Inside the overload valve of a hydraulic press jack, a spring holds a small ball on its seat. We need the piece between the two. It must keep the ball central and pass on the spring's 120 N squarely.

Distances run outward from the seat's edge. The seat is a 1.2 mm hole in the bottom of a pocket, whose floor is a 140 degree cone. The pocket's bore is 8.3 mm near the floor and 8.5 mm from 2 mm outward. The ball is 2.5 mm in diameter and its centre is at 1.05 mm. The spring is 8 mm outside, of 1.5 mm wire, and its inner end stands at 3.5 mm.

The valve opens by up to 1 mm. The oil then leaves through a 3 mm hole in the pocket's side, centred at 3 mm. All in mineral oil; 3,000 a year.

The follower is a small round head with a pilot, turned from C45 bar in one chucking, so cup and pilot share one axis.

In the head's face is a 90 degree cup, 2.6 mm across. The 2.5 mm ball centres itself on the cone, and the spring's push goes through its middle. 

The head is 8 mm in diameter, as wide as the spring, so the last coil is fully supported. In the 8.5 mm bore it has 0.25 mm of play a side. The pilot is 4.5 mm in diameter and 4 long. It enters the spring's 5 mm bore and keeps it from wandering sideways.

The front edge has a 1 mm chamfer. With a square edge, only about 0.3 mm would remain between the head and the pocket's conical floor while the ball is seated, where the oil must pass. Tumbling takes off the burrs, which could otherwise end up under the ball.

The model, in CadQuery:

```python
"""Safety follower. The spring stands on z = 0; a cup of 90 degrees centres the ball."""

import cadquery as cq

SAFETY_SPRING_D = 8
FOLLOWER_T, FOLLOWER_CUP_D, FOLLOWER_PILOT_D, FOLLOWER_PILOT_L = 2, 2.6, 4.5, 4

cup, head, pilot = FOLLOWER_CUP_D / 2, SAFETY_SPRING_D / 2, FOLLOWER_PILOT_D / 2
follower = (
    cq.Workplane("XZ")
    .polyline([
        (0, cup - FOLLOWER_T), (cup, -FOLLOWER_T), (head - 1, -FOLLOWER_T), (head, 1 - FOLLOWER_T), (head, 0), (pilot, 0),
        (pilot, FOLLOWER_PILOT_L - 0.5), (pilot - 0.5, FOLLOWER_PILOT_L), (0, FOLLOWER_PILOT_L),
    ])
    .close()
    .revolve(360, (0, 0, 0), (0, 1, 0))
)

result = follower
```
